One double gear is to serve both the wheel drives and the side brush drives of a robot vacuum, four in each robot and 240,000 a year, turning on a fixed 2 mm steel pin between two faces 8.9 mm apart. In the wheel drive it is driven by a 12-tooth acetal pinion at 12 mm centres, which lies 3.2 to 8.7 mm from one face, and drives a 44-tooth acetal wheel at 14.25 mm, which lies 0.2 to 3.2 mm from that face; in the brush drive a 14-tooth brass pinion drives it at 12.5 mm. All mates have module 0.5 and 20° teeth, pinions shifted by +0.3 and wheels by −0.3, and the gear passes on up to 0.035 N m at about 880 rpm, or far less at 2,100.

Centres and module settle the counts: 12 mm with 12 teeth leaves 36 for the wheel, and 14.25 mm with 44 leaves 13 for the pinion. The same 36 teeth fit the brass pinion at 12.5 mm.

Thirteen teeth would be undercut, so the pinion is shifted out by 0.3 and the wheel in by as much, which matches the mates and keeps the centres. The pinion's root also keeps 1.7 mm of wall round the bore.

The pinion's teeth carry 0.035 / 0.00325 = 10.8 N on the 3 mm that mesh. With a form factor of 0.3 that is 24 MPa, fine for nylon at peak load. PA6 against acetal and brass makes unlike pairs, which run quieter and wear less than acetal on acetal.

The wheel is 3 mm wide and the pinion 5.5, 8.5 in all, so the gear floats by 0.4 mm. The bore is 2.15 mm. Both rows of teeth are moulded in one mould half, which keeps them concentric.

The model, in build123d:

```python
"""Second gear. It is drawn upside down: z = 0 is the wheel's end, which in the wheel drive lies 8.7 mm from the face that the brief measures from; the pinion points toward that face."""

import math
from build123d import *

DRAFT = 1
FINE = 0.5
SHIFT = 0.3
BACKLASH = 0.1
GEAR_PIN = 2
SECOND = (36, 13)
GEAR_FACE = 3
GEAR_H = 8.5
CUT = Mode.SUBTRACT


def lean(height, draft=DRAFT):
    return height * math.tan(math.radians(draft))


def polar(r, angle, about=(0, 0)):
    return about[0] + r * math.cos(math.radians(angle)), about[1] + r * math.sin(math.radians(angle))


def outline(*corners):
    """A sketch through corners (x, y) or (x, y, radius)."""
    face = Face(Wire.make_polygon([c[:2] for c in corners]))
    for x, y, r in (c for c in corners if len(c) > 2 and c[2] > 0):
        face = face.fillet_2d(r, [face.vertices().sort_by_distance((x, y, 0))[0]])
    return face


def prism(sketch, z0, z1, draft=0):
    """The sketch extruded from z0 to z1. It narrows on the way by the draft; a negative draft widens it."""
    solid = Solid.extrude(sketch.moved(Pos(Z=z0)), (0, 0, z1 - z0))
    if draft:
        walls = [f for f in solid.faces() if abs(f.normal_at().Z) < 0.5]
        solid = solid.draft(walls, Plane((0, 0, z0), z_dir=(0, 0, z1 - z0)), draft)
    return solid


def revolved(*profile, start=0, arc=360):
    """A profile of (r, z) or (r, z, radius) revolved about z."""
    return Solid.revolve(outline(*profile).moved(Rot(Z=start) * Rot(X=90)), arc, Axis.Z)


def pad(sketch, z0, z1, draft=0, mode=Mode.ADD):
    add(prism(sketch, z0, z1, draft), mode=mode)


def turn(*profile, start=0, arc=360, mode=Mode.ADD):
    add(revolved(*profile, start=start, arc=arc), mode=mode)


def bore(d, mouth, end, lead=0.3, draft=0):
    """A hole from mouth to end with a lead-in chamfer."""
    turn((0, mouth), (d / 2 + lead, mouth), (d / 2, mouth + math.copysign(lead, end - mouth)), (d / 2 - lean(abs(end - mouth), draft), end), (0, end), mode=CUT)


def teeth(count, module, shift):
    """An involute spur gear's sketch, 20 degrees, with a tooth on +x."""
    pitch, alpha = module * count / 2, math.radians(20)
    base, tip, root = pitch * math.cos(alpha), pitch + module * (1 + shift), pitch - module * (1.25 - shift)
    involute = lambda r: math.tan(a := math.acos(min(base / r, 1))) - a
    thick = module * (math.pi / 2 + 2 * shift * math.tan(alpha)) - BACKLASH / 2
    half = lambda r: math.degrees(thick / 2 / pitch + involute(pitch) - involute(r))
    low = base if base > root + 0.1 else root
    flank, step, edges = (low, (low + tip) / 2, tip), 360 / count, []
    for at in (k * step for k in range(count)):
        edges.append(Edge.make_three_point_arc(*(polar(r, at - half(r)) for r in flank)))
        edges.append(Edge.make_line(polar(tip, at - half(tip)), polar(tip, at + half(tip))))
        edges.append(Edge.make_three_point_arc(*(polar(r, at + half(r)) for r in flank[::-1])))
        ends = polar(low, at + half(low)), polar(low, at + step - half(low))
        edges.append(Edge.make_three_point_arc(ends[0], polar(root, at + step / 2), ends[1]))
    return Face(Wire(edges))


counts = SECOND
pinion_module = FINE

with BuildPart() as gear:
    pad(teeth(counts[0], FINE, -SHIFT), 0, GEAR_FACE)
    pad(teeth(counts[1], pinion_module, SHIFT), GEAR_FACE, GEAR_H)
    bore(GEAR_PIN + 0.15, 0, GEAR_H, 0.2)

result = gear.part
```
